- Outer skin of a floor lamp's pole: the surface people take hold of, so it should feel warm and give grip.
- The pole is a plain metal cylinder 24 mm across. The skin covers it from the datum, its lower end, up to 779 mm.
- At the bottom, the first 1.5 mm stands in a ring's recess of 26.5 mm bore.
- At the top it butts against the underside of a collar 29 mm across, which should overhang it.
- One side of the lamp, where the cord leaves, faces the wall.
- 3,000 a year, fitted by hand.

Leather is warm to the touch, hides small marks and can be rolled on by hand. One millimetre is enough to feel soft, and it brings the pole to 26 mm: 0.25 mm of room all round in the ring's recess, and 1.5 mm of overhang from the collar above. Both cut ends are therefore covered.

It is one rectangle, stamped with a steel-rule die and glued on. The length is the full 779 mm. The width follows the middle of the leather, 3.14 x 25 = 78.5 mm, less 0.1 mm for the seam. The edges butt instead of lapping, because a lap would stand 1 mm proud and would not enter the recess. The single straight seam goes to the cord side, facing the wall.

CAD program (FreeCAD, mm):

```python
"""Leather wrap."""

import FreeCAD as App
import Part
from FreeCAD import Vector

FELT_T = 1.5
BASE_H = 16
RING_H = 4
RING_SEAT_H = 1.5
POLE_TOP = 799
TUBE_D = 24
LEATHER_T = 1
SEAM_GAP = 0.1
RING_Z = FELT_T + BASE_H
POLE_Z = RING_Z + RING_H - RING_SEAT_H

outer = Part.makeCylinder(TUBE_D / 2 + LEATHER_T, POLE_TOP - POLE_Z)
inner = Part.makeCylinder(TUBE_D / 2, POLE_TOP - POLE_Z)
seam = Part.makeBox(SEAM_GAP, TUBE_D, POLE_TOP, Vector(-SEAM_GAP / 2, 0, 0))  # butt seam
wrap = outer.cut(inner).cut(seam)

result = wrap
Part.show(result)
```
